One finger of a household gripper must feel what it holds. It hangs on a driven arm and two links.

Datum: the arm's pin. x points away from the object, y up, z across, in mm.

- Arm: 14.4 thick, on an M4 screw with a 15 long sleeve. It comes from above.
- Links: on an M3 screw at (19.5, −3), one on each side, with inner faces at z ±12.2.
- The gripping face is at x −8.5 and ends at y −59.5.
- A pressure film, 22 × 44 and 0.5 thick, is stuck on that face from y −14 down. Its 6 wide tail must reach the back, where a plug goes on.
- A foam pad covers the film and needs a border of at least 4 beside the film's middle to stick to.
- Soft edging must guard the object up to y 45.
- The tip pushes with up to 53 N if this finger alone is blocked.

The finger must be light and stiff, and open at the top for the arm. I print it in PETG on its gripping face, which makes that face flat for the film and runs the layers along the blade.

Two cheeks, 4.5 mm thick and 15 mm apart, straddle the arm and carry both pivots. Below the pin they deepen the 3.2 mm blade, with two ribs between them, and the last 8 mm at the tip is solid. Above the pin they thin out into two horns for the edging, with the arm free to pass between.

The body is 24 mm wide, which would leave only 1 mm beside the film. The plate therefore widens to 32 mm along its middle and gives the pad 5 mm on each side there. A 7 × 2 mm slot at the film's upper end lets the tail through to the back.

The model, in CadQuery:

```python
"""Sensor finger."""

import cadquery as cq


def left(point):
    return (-point[0], point[1])


PIVOT_PLAY = 0.2  # in the linkage's drilled eyes
M3_RUN, M4_RUN = 3 + PIVOT_PLAY, 4 + PIVOT_PLAY  # pivot holes
HALF_DEPTH = 12  # chassis and fingers are 24 deep
KNUCKLE, LUG_R = (19.5, -3), 7  # from the finger's pin
GRIP, TIP, HORN = 8.5, 59.5, 45  # from the pin to the pad's face, the tip and the horn's end
BLADE_T, HORN_T, ROOT, ROOT_R, NECK = 3.2, 1.2, 7, 5, 9.5
FORK = 15  # between the finger's cheeks
FINGER_RIBS, RIB_T = (-22, -40), 2
WING, WING_TOP, WING_FULL = 4, -5, (-18, -46)  # the sensor finger's wider plate
FILM_TOP = -14
TAIL_W = 6


def finger():
    under, over = KNUCKLE[1] - LUG_R, KNUCKLE[1] + LUG_R
    outline = [
        (-GRIP, -TIP),
        (BLADE_T - GRIP, -TIP),
        (ROOT, under),
        (KNUCKLE[0], under),
        (KNUCKLE[0], over),
        (NECK, over),
        (HORN_T - GRIP, HORN),
        (-GRIP, HORN),
    ]
    body = (
        cq.Workplane("XY", origin=(0, 0, -HALF_DEPTH))
        .polyline(outline)
        .close()
        .extrude(2 * HALF_DEPTH)
    )
    for corner, radius in (((ROOT, under), ROOT_R), ((NECK, over), 2)):
        body = body.edges(cq.selectors.NearestToPointSelector((*corner, 0))).fillet(radius)
    return body.moveTo(*KNUCKLE).circle(LUG_R).extrude(2 * HALF_DEPTH)


def wing():
    """The sensor finger's plate."""
    side = [
        (HALF_DEPTH, -TIP),
        (HALF_DEPTH + WING, WING_FULL[1]),
        (HALF_DEPTH + WING, WING_FULL[0]),
        (HALF_DEPTH, WING_TOP),
    ]
    return (
        cq.Workplane("ZY")
        .workplane(offset=GRIP - BLADE_T)
        .polyline(side + [left(p) for p in reversed(side)])
        .close()
        .extrude(BLADE_T)
        .edges("|X and (>Z or <Z)")
        .fillet(12)
    )


# slot for the film's tail
tail_slot = cq.Workplane("XY").box(2 * BLADE_T, 2, TAIL_W + 1).translate((-GRIP, FILM_TOP + 0.5, 0))

# the fork, and the hollow back with its ribs
ribs = cq.Workplane("XY").pushPoints([(0, y) for y in FINGER_RIBS]).box(2 * GRIP, RIB_T, 2 * FORK)
hollow = (
    cq.Workplane("XY", origin=(0, 0, -FORK / 2))
    .polyline([
        (BLADE_T - GRIP, -TIP + 8),
        (3 * KNUCKLE[0], -TIP + 8),
        (3 * KNUCKLE[0], HORN),
        (-GRIP, HORN),
        (-GRIP, -GRIP),
        (BLADE_T - GRIP, -GRIP),
    ])
    .close()
    .extrude(FORK)
    .cut(ribs)
)

jaw = finger().union(wing()).cut(tail_slot).cut(hollow)

result = (
    jaw.copyWorkplane(cq.Workplane("XY", origin=(0, 0, HALF_DEPTH)))
    .pushPoints([(0, 0)])
    .hole(M4_RUN)
    .pushPoints([KNUCKLE])
    .hole(M3_RUN)
)
```
